Design the front film for a laboratory instrument's keypad. It covers the openings in a sloping plastic panel, shows where to press and passes the force on to four switches. Fingers may be wet with water or ethanol.

From the panel's centre, x to the right and y up the slope:

- Keys at x ±18 and ±54, y -36: plungers 3.5 mm across in 15 mm holes. Their tops are level with the panel's surface. They travel 0.3 mm and trip at 1.6 N. With the film on, a press should take 2 to 4 N.
- Display: 61 x 36 mm to be seen, at (0, 15.5).
- Signal lamps: 3 mm, at x -41, y 10, 19, 28 and 37.
- A clear pane, 90 x 57 mm at (-3.5, 15.5), is bonded under the film and seals display and lamps.

The film lies in a recess 0.3 mm deep, cut to your outline. The flat area is 190 x 115 mm. Plan for 3,000 a year.

The film has to flex at every press and survive ethanol, so I use black PET, 0.26 mm thick. In the 0.3 mm recess its surface lies just below the panel, where fingers can't lift the edge. At 154 x 104 mm it leaves at least 6 mm for glue outside the keys.

Each key is a round pad, 19 mm across and raised 0.35 mm, embossed hot over a plate. Its underside clears the plunger by 0.05 mm. After the 0.3 mm travel it is level with the rest of the film, so it isn't stretched below it.

Taken as a clamped disc with a plate stiffness D of 6 N·mm, the pad needs 16π x 6 x 0.35 / 9.5² = 1.2 N for bending alone. But 0.35 mm is 1.35 times the film's thickness, so the pad stretches as well. If its rim can't draw in, that raises the force 1 + 0.44 x 1.35² = 1.8 times, to 2.1 N. With the switch's 1.6 N that makes up to about 3.7 N, close under the 4 N allowed and an estimate to be tested. Film of 0.5 mm would be seven times as stiff in bending and too hard to press.

The display and lamp fields are routed out, since black film would hide them; the pane below seals them.

The part in FreeCAD (millimetres):

```python
"""Panel film."""

from math import radians, tan
import FreeCAD as App
import Part
from FreeCAD import Vector


def slope(angle):
    return tan(radians(angle))


FILM_L = 154
FILM_W = 104
FILM_T = 0.26
KEYS = [(36 * (i - 1.5), -36) for i in range(4)]
KEY_D = 19
KEY_RISE = 0.35
LAMPS, LAMP_D = [(-41, 10 + 9 * i) for i in range(4)], 3
LCD_AT = (0, 15.5)
LCD_VIEW = (61, 36)


def peg(d, z0, z1, draft):
    """A round peg on the z axis, d across at z0, that narrows by draft toward z1."""
    height = abs(z1 - z0)
    return Part.makeCone(d / 2, d / 2 - height * slope(draft), height,
                         Vector(0, 0, z0), Vector(0, 0, z1 - z0))


film = Part.makeBox(FILM_L, FILM_W, FILM_T, Vector(-FILM_L / 2, -FILM_W / 2, 0))

key = peg(KEY_D + 0.2, FILM_T + KEY_RISE, FILM_T, -45)
hollow = peg(KEY_D, KEY_RISE, 0, -45)
film = film.multiFuse([key.translated(Vector(x, y, 0)) for x, y in KEYS]).removeSplitter()
film = film.cut([hollow.translated(Vector(x, y, 0)) for x, y in KEYS])

# the display window is bonded under these fields and shuts them
view = Part.makeBox(LCD_VIEW[0], LCD_VIEW[1], FILM_T,
                    Vector(LCD_AT[0] - LCD_VIEW[0] / 2, LCD_AT[1] - LCD_VIEW[1] / 2, 0))
view = view.makeFillet(1.2, [e for e in view.Edges if abs(e.Length - FILM_T) < 1e-6])
lamps = [Part.makeCylinder(LAMP_D / 2, FILM_T, Vector(x, y, 0)) for x, y in LAMPS]
film = film.cut([view] + lamps)

result = film.removeSplitter()
Part.show(result)
```
